Inside the damp drive box of an irrigation machine, the 230 V gear needs its own enclosure. Measured from the middle of its back, there is room for 101 mm to the left, where the motor is, and 89 mm to the right. It opens forwards, where a 3 mm rim, welded round its mouth, takes the gasket and the lid.

It holds an inverter, 68 x 146 mm and 116 mm deep, and two rows of rail-mounted switchgear, up to 76 mm wide and 100 mm deep. The inverter is held by two M4 studs, at its lower left and upper right, 48 mm apart across and 132 mm in height; each rail is held by two, 48 mm apart. One more M4 stud earths the case. Five M16 cable glands enter through the back, 95 mm up and 30 mm apart about the middle; the motor's gland goes out to the left. About 35 W of heat must leave. A 60 mm fan, with screws 50 mm apart, draws air through the right wall, centred 24 mm up and 91 mm forward. The filter guard there, 64 mm square and 7 mm thick, stands in a 70 mm square window in the drive box's side, and so takes in outside air. A stand is welded to the lowest 45 mm of the back. 200 are needed a year.

A pan folded from one sheet of 1.2 mm stainless has no joint in its back, and only the four corner seams are left to seal. It is 170 mm wide, 230 mm high and 125 mm deep, which takes the inverter and leaves room beside it for the two rows.

Nothing may leak through the mountings, so the back has 4 mm holes for pressed-in flush studs instead of through screws. The stand can then lie flat over the lowest one.

The air outlet is in the left wall, 66 mm up. That is higher than the inlet and just above the inverter, so the air crosses the case and takes the inverter's heat last. For 12 K of rise, 35 W needs about 9 m3/h, which a 60 mm fan can move. Both openings are 57 mm with the same four screw holes, so one type of filter guard fits both.

The model, in build123d:

```python
"""Gear case. Opens toward the box's cover; z points out of it, y up. Flush clinch studs leave no way through its back."""

from build123d import *

CLEAR = {3: 3.4, 4: 4.5, 5: 5.5, 6: 6.6, 8: 9, 10: 11}
GLAND_HOLE = 16.3
GEAR_W, GEAR_H, GEAR_D, GEAR_T = 170, 230, 125, 1.2
GEAR_GLANDS, GEAR_GLAND_UP, MOTOR_GLAND = (60, 30, 0, -30, -60), 95, (66, 22)
DIN_X = 36
DIN_UPS = (40, -52)
DIN_SCREWS = 48
INVERTER_AT = (-42, -22)
INVERTER_SCREWS = [(-24, -66), (24, 66)]
EARTH_AT = (-45, 66)
FAN_BORE = 57
FAN_SCREWS = 50
AIR_IN_UP, AIR_OUT_UP, AIR_DEPTH = 24, 66, 91  # air enters through the right wall and leaves through the left, over the inverter
AIR_PORTS = {1: (GEAR_W / 2, AIR_IN_UP, AIR_DEPTH), -1: (-GEAR_W / 2, AIR_OUT_UP, AIR_DEPTH)}
DIN_STUDS = [(DIN_X + side * DIN_SCREWS / 2, up) for up in DIN_UPS for side in (-1, 1)]
INVERTER_STUDS = [(INVERTER_AT[0] + x, INVERTER_AT[1] + y) for x, y in INVERTER_SCREWS]
X = Vector(1, 0, 0)
Z = Vector(0, 0, 1)
SIDES = (-1, 1)
CUT = Mode.SUBTRACT


def drill(d, points, along, length):
    """Holes of that length, centred on the points."""
    with Locations(*[Plane(p, z_dir=along) for p in points]):
        Cylinder(d / 2, length, mode=CUT)


def folded(plane, t, width, *corners, radius=None):
    """Sheet along a middle line through the corners, centred on the plane; inside radii of one thickness, 1.5 in plate."""
    with BuildSketch(plane) as section:
        with BuildLine(mode=Mode.PRIVATE) as middle:
            FilletPolyline(*corners, radius=radius or (1.5 if t < 6 else 2) * t)
        beside = lambda curve, u, side: curve @ u + (curve % u).cross(Z) * side * t / 2
        with BuildLine():
            for edge in middle.edges():
                for side in SIDES:
                    if edge.geom_type == GeomType.LINE:
                        Line(beside(edge, 0, side), beside(edge, 1, side))
                    else:
                        ThreePointArc(*[beside(edge, u, side) for u in (0, 0.5, 1)])
            for end in (0, 1):
                Line(*[beside(middle.wire(), end, side) for side in SIDES])
        make_face()
    extrude(section.sketch, amount=width / 2, both=True)


def pan(w, d, h, t):
    """A floor on z = 0 with four walls folded up; outside sizes."""
    for plane, span, width in ((Plane.XZ, w, d), (Plane.YZ, d, w)):
        u = (span - t) / 2
        folded(plane, t, width - 4 * t, (-u, h), (-u, t / 2), (u, t / 2), (u, h))


def grid(dx, dy, z=0, at=(0, 0)):
    return [(at[0] + i * dx / 2, at[1] + j * dy / 2, z) for i in SIDES for j in SIDES]


with BuildPart() as case:
    pan(GEAR_W, GEAR_H, GEAR_D, GEAR_T)
    with Locations(*DIN_STUDS, *INVERTER_STUDS, EARTH_AT):
        Hole(4 / 2)
    with Locations(*[(x, GEAR_GLAND_UP) for x in GEAR_GLANDS]):
        Hole(GLAND_HOLE / 2)
    drill(GLAND_HOLE, [(-GEAR_W / 2, *MOTOR_GLAND)], X, 3 * GEAR_T)
    drill(FAN_BORE, AIR_PORTS.values(), X, 3 * GEAR_T)
    drill(CLEAR[4], [(x, y + dy, z + dz) for x, y, z in AIR_PORTS.values() for dy, dz, _ in grid(FAN_SCREWS, FAN_SCREWS)], X, 3 * GEAR_T)

result = case.part
```
